In a robot joint the inner ring of the output bearing has to be held against the hub's shoulder for good. This part does it. z is measured along the joint from its output face.
- Hub: outside thread M36 × 0.5, from z = 11.3 to its end at z = 13.7, with a relief groove before it from z = 10.
- Bearing's inner ring: bore 40 mm, z = 4.5 to 12.5; its end face reaches out to about 44.8 mm. The outer ring begins at 51 mm and must not be touched.
- The hub's own 40 mm seat stops at z = 10.
- Behind it, the thin wall of the gear's flexspline begins at z = 14.2, and its boss sits on the hub's end face.
- Tilting moment on the bearing: 27 N m.
- Tightened from the gear's side, with a socket. Greased inside. 3,200 a year.

To keep the ring seated under 27 N m, the clamp must press with about 4 × 27 / 0.042 = 2.6 kN. Only 1.2 mm lies between the ring's end and the hub's, too little for a thread of half-millimetre pitch. So the disc dips into the ring: a spigot of 39.98 mm, 2.2 mm long, fills the space that the hub's seat leaves free. The disc's thread becomes 3.4 mm long and meets the hub's over 2.4 mm, between four and five turns. The spigot ends 0.3 mm before the hub's step, so the disc can't bottom.

The lip is 48 mm across, between the ring's face and the outer ring, and ends flush with the hub, so the gear never bears on it. Six notches, 3 mm wide, take the socket. The joint keeps reversing, and a single turn back would bring the lip onto the flexspline's wall, 0.5 mm behind it. So the threads are degreased and set with thread lock before the gear's grease goes in.

Such a thin lip calls for steel. 42CrMo4 is turned from tube in two chuckings, threaded and notched.

The model, in build123d:

```python
"""Large clamp disc."""

import functools
import math
from build123d import *

class Sizes:
    """A table of named sizes."""

    def __init__(self, **sizes):
        self.__dict__.update(sizes)


BAND = 5  # the narrow band behind a housing
EYE = 12  # the ring of the link that a pitch housing is bolted to; it adds a seam to the barrel
BEARING_FIT = 0.01
TRACK = Sizes(step=0.5, cone=1.4)  # the seal's track stands over the pilot, and a cone of 20 degrees leads the lip onto it
CLAMP = Sizes(pitch=0.5, relief=1.3, groove=0.4, dip=2.2, lip=1.2, notch=3, notches=6)  # the clamp disc screws onto the hub
BEARING_WIDTH = 4
SHAFT_COLLAR = Sizes(d=15, width=0.4)
SEAL_PLATE = Sizes(rim=1.5, relief=0.7, web=2.2)  # between gear and motor; it carries the sealed front bearing
END_TURNS = Sizes(height=3, air=0.5, inside=1.1, outside=1.4)  # of the windings: over the stack, their room, and how far they keep from its bore and its rim
BOARD_THICK = 1.2
SENSOR_GAP = 1.5
BRAKE = Sizes(bore=18, play=0.1, flats=11.2, screws=(60, 180, 300), side=0.5, room=3.5)  # thin brakes for robot joints; the room behind one is the encoders'
LARGE_BRAKE = Sizes(d=39, height=10, nm=0.24, plate=1.5, disc=29, lining=2, circle=33, seat=9, bolt=2.5, screw=12, lead=(-11, -14), grams=(52, 7))


class Drive(Sizes):
    """The sizes of one cartridge, and the stations along it that follow from them."""

    def __init__(self, **sizes):
        super().__init__(**sizes)
        self.back = self.nose + self.length + BAND
        self.half = (self.length + BAND) / 2
        self.middle = self.nose + self.half
        self.eye_face = self.back - EYE
        self.pilot = self.seal[0] - 2 * TRACK.step
        self.bearing_end = self.bearing_start + self.bearing[2]
        self.clamp_start = self.bearing_end - CLAMP.dip
        self.hub_end = self.bearing_end + CLAMP.lip
        self.boss_end = self.hub_end + self.boss[2]
        self.gear_end = self.hub_end + self.gear_length
        self.spline_start = self.gear_end - self.spline_width
        self.cup_start = self.front_bearing = self.gear_end + SEAL_PLATE.rim
        self.flange_end = self.cup_start + self.cup_flange
        self.plate_end = self.front_bearing + BEARING_WIDTH
        self.stack_start = self.plate_end + SHAFT_COLLAR.width
        self.stack_end = self.stack_start + self.stack
        self.rotor_hub_end = self.stack_start + self.rotor_hub
        self.overhang = self.stack - self.rotor_hub
        self.wall_start = self.rotor_hub_end + END_TURNS.height + END_TURNS.air
        self.wall_end = self.wall_start + 3
        self.coil_floor = self.wall_start + self.overhang
        self.rear_bearing = self.rotor_hub_end + 0.5
        self.spring = self.rear_bearing + BEARING_WIDTH
        if self.brake:
            self.recess_d, self.recess_depth = self.brake.d + BRAKE.side, self.brake.height + BRAKE.room
        self.cup_end = self.wall_end + self.recess_depth
        self.ring_top = self.cup_end - SENSOR_GAP
        self.shaft_end = self.ring_top - 1.8
        self.board_top = self.cup_end + BOARD_THICK


LARGE = Drive(
    name="Large", variant="Large", brake=LARGE_BRAKE, d=80, length=41, nose=0, bearing=(40, 56, 8), bearing_start=4.5, seal=(45, 52), shoulder=45, neck=36, clamp_d=48, band_bore=74,
    gear=20, gear_d=70, gear_length=14, spline_width=6, spline_circle=62, flexspline_d=51, boss=(20, 32, 2), flex_circle=26, flex_screws=12, ratio=160, rated=28, peak=36,
    bolt=3, bolts=6, bolt_angle=0, bolt_circle=62, tie_seat=3.6, tie_length=(45, 40), gear_screw=25, pin_angle=285, pins=(20, 14), cup_flange=1.5,
    hub_bolt=4, hub_circle=32, hub_screw=12, hub_thread=9.2, pad=4.5, dowel=3, dowel_radius=18, dowel_slot=3.8, way_d=24, spot_d=41,
    stator_d=52, gap_d=36, stack=15, rotor_hub=13, coils=18, sleeve_d=55, cup_edge=1.2, board_d=51, board_circle=46, sockets=(9.5, 20), drop=30,
    phase_radius=22.8, phase_d=3.5, phase_pitch=2.6, phase_wire=1.3, fan=5.5, motor_nm=0.27, rib_d=70, cover_seal=(67, 76), tunnel_end=55,
    motor_grams=(100, 64), grams=Sizes(bearing=58, spline=85, flexspline=19, generator=28, seal=3))
CUT = Mode.SUBTRACT


def broken(points):
    """A turned outline of (r, z) or (r, z, chamfer), with its chamfers put in."""
    out = []
    for k, point in enumerate(points):
        if len(point) == 2:
            out.append(point)
            continue
        for other in (points[k - 1], points[(k + 1) % len(points)]):
            share = point[2] / math.dist(point[:2], other[:2])
            out.append((point[0] + (other[0] - point[0]) * share, point[1] + (other[1] - point[1]) * share))
    return out


def spun(points):
    """The solid that an outline of (r, z) sweeps about z."""
    return Solid.revolve(Face(Wire.make_polygon([(r, 0, z) for r, z in broken(points)])), 360, Axis.Z)


def on_circle(d, angles):
    return [(d / 2 * math.cos(math.radians(a)), d / 2 * math.sin(math.radians(a))) for a in angles]


def clamp_outside(size):
    pilot, lip = size.bearing[0] / 2 - BEARING_FIT, size.clamp_d / 2
    return [(pilot, size.clamp_start, 0.3), (pilot, size.bearing_end), (lip, size.bearing_end), (lip, size.hub_end)]


def clamp_notches(size):
    """The inner and the outer end of each notch's centre line."""
    return list(zip(*(on_circle(d, range(0, 360, 360 // CLAMP.notches)) for d in (size.clamp_d - 1, size.clamp_d + 2 * CLAMP.notch))))


@functools.cache
def make_clamp_disc(size):
    """A ring nut with notches for a socket. It clamps the output bearing's inner ring, and nothing else bears on it."""
    with BuildPart() as disc:
        add(spun(clamp_outside(size) + [(size.neck / 2, size.hub_end, 0.2), (size.neck / 2, size.clamp_start, 0.2)]))
        with BuildSketch(Plane.XY.offset(size.bearing_end)):
            for inner, outer in clamp_notches(size):
                SlotArc(Edge.make_line(inner, outer), CLAMP.notch)
        extrude(amount=CLAMP.lip, mode=CUT)
    return disc.part


result = make_clamp_disc(LARGE)
```
